One handle for two jobs: a pair lifts the furnace's cover, and a single one lifts the small port cap. That makes three a machine, 60 a year.

The cap is the crowded case. Datum is its axis, on top of its flange. The flange is 112 mm across and 3 thick. A sleeve of 70 stands on it, 18 high, and a rod of 16 comes up through the middle. The handle stands in a plane 14 mm off the axis, and both feet must stand on the flange, clear of the sleeve. A gloved finger or two should pass between sleeve and grip.

On the cover the feet stand on flat 2 mm stainless sheet, with each handle's plane 4 mm inside the sheet's edge. The deck's edge runs 10 mm outside that plane, 23 above the sheet. The cover takes 25 N to lift, and someone will do it with one hand. Both are touched only when cold, but sit over a hot furnace for days.

The feet stand 100 apart. On the cap that puts them 52 from the axis, between the sleeve at 35 and the flange's edge at 56. Only 1 mm is left outside the rod, so the weld goes mainly on the inner side. On the cover it is the same, with 4 - 3 = 1 mm of sheet outside the rod.

Rod of 6 mm in stainless 304 is bent to a plain U; it needs no coating that the heat would spoil. In its plane, 14 off the axis, it clears the central rod by 14 - 3 - 8 = 3 mm.

It stands 50 high, so 44 are free beneath the grip and 26 above the cap's sleeve, enough for a gloved finger. Beside the cover the deck's edge leaves 44 - 23 = 21, which is tight, so there the fingers go in from the cover's middle.

With the whole 25 N in the middle of one handle, the bending stress is at most 25 × 100 / 4 / 21.2 = 29 MPa, far below yield. The two bends have a radius of 10 at the rod's middle, easy to form without flattening. The ends are cut square for welding.

The part in CadQuery (millimetres):

```python
"""Handle. Bare rod; cover and cap are taken off only when the furnace is cold.
The origin lies midway between the feet, on the face that they stand on; on the cap that is 14 mm off the axis."""

import cadquery as cq

HANDLE_WIRE = 6
HANDLE_R = 10
HANDLE_L = 100
HANDLE_H = 50

top = HANDLE_H - HANDLE_WIRE / 2
path = (
    cq.Workplane("YZ")
    .moveTo(-HANDLE_L / 2, 0)
    .lineTo(-HANDLE_L / 2, top - HANDLE_R)
    .tangentArcPoint((HANDLE_R, HANDLE_R))
    .lineTo(HANDLE_L / 2 - HANDLE_R, top)
    .tangentArcPoint((HANDLE_R, -HANDLE_R))
    .lineTo(HANDLE_L / 2, 0)
)

handle = (
    cq.Workplane("XY", origin=(0, -HANDLE_L / 2, 0))
    .circle(HANDLE_WIRE / 2)
    .sweep(path)
)

result = handle
```
